An upright pivot pin for a delimbing knife, in a harvester head that works two shifts in dirt. Heights are from the underside of the lower plate.

- Seats: 50 mm bores in two plates, at 0 to 20 and 330 to 350 mm.
- The knife turns on it in greased bronze bushes, centred at 45 and 197 mm. A branch halfway along the blade loads them with 95 kN each, in opposite directions.
- At 65° to the upper bush's load, cylinders push with 39 kN at 75 mm and 31 kN at 275 mm. For half of the pins, the heights of these loads count down from the upper plate's top instead.
- A keeper plate, 8 mm thick, is screwed onto the upper plate. Its opening is 50.3 mm round, with two flats 40.3 mm apart. It must stop the pin from turning, and a cap with a 17.5 mm bolt hole goes on top to hold the pin up.
- It goes in from above, and must come out with hand tools.

We need 400 a year.

Bending decides this pin. At the upper bush the branch gives 6.2 kNm and the cylinders 2.3 kNm at 65° to it, together 7.5 kNm. On a 49.94 mm round that is 610 MPa. Structural steel would bend, so I use 42CrMo4, quenched and tempered to about 650 MPa yield. The reserve is very small, and a branch nearer the blade's tip would use it up, so nothing is drilled or grooved into its surface between the plates.

The pin is turned, then induction hardened and ground, because the bronze runs on it in dirt. With 0.06 mm of play it slides into its 50 mm seats, led by a 2 mm chamfer.

It is 357.5 mm long. The top 7.5 mm has two flats, 40 mm apart, for the keeper plate. They end 0.5 mm below the keeper's top, so the cap clamps the keeper and not just the pin. An M16 thread, 34 mm deep, takes the cap's bolt, and later a puller.

CAD program (CadQuery, mm):

```python
"""Upper knife pin."""

import math
import cadquery as cq

LEAD_IN = 1
PIN_PLAY = 0.06
PIN_SHORT = 0.5  # a pin's flats are shorter than its flag is thick, so that the cap clamps the flag
FLAG_T = 8
FLAT = 5
MAIN_PIN = 50
PIN_BOLT, PIN_THREAD = 16, 34
PITCH = {3: 0.5, 4: 0.7, 5: 0.8, 6: 1, 8: 1.25, 10: 1.5, 12: 1.75, 16: 2, 20: 2.5}
PLATE = 20
UPPER_DECK_Z, TOP_PLATE_Z = 955, 1285  # undersides
FRAME_TOP = TOP_PLATE_Z + PLATE
SIDES = (-1, 1)


def tapped(size, depth):
    """A blind thread below z = 0; the core hole goes three pitches deeper."""
    core = round(size - PITCH[size] + 0.001, 1)
    core_depth = depth + 3 * PITCH[size]
    point = 0.5 * core / math.tan(math.radians(59))
    return (
        cq.Workplane("XZ")
        .polyline([
            (0, 0),
            (size / 2, 0),
            (size / 2, -depth),
            (core / 2, -depth),
            (core / 2, -core_depth),
            (0, -core_depth - point),
        ])
        .close()
        .revolve(360, (0, 0, 0), (0, 1, 0))
    )


diameter, span = MAIN_PIN, FRAME_TOP - UPPER_DECK_Z
length = span + FLAG_T - PIN_SHORT

flats = (
    cq.Workplane("XY", origin=(0, 0, span))
    .pushPoints([(0, side * diameter / 2) for side in SIDES])
    .rect(diameter, 2 * FLAT)
    .extrude(FLAG_T)
)

result = (
    cq.Workplane("XY")
    .circle((diameter - PIN_PLAY) / 2)
    .extrude(length)
    .faces("<Z")
    .edges()
    .chamfer(2 * LEAD_IN)
    .cut(flats)
    .cut(tapped(PIN_BOLT, PIN_THREAD).translate((0, 0, length)))
)
```
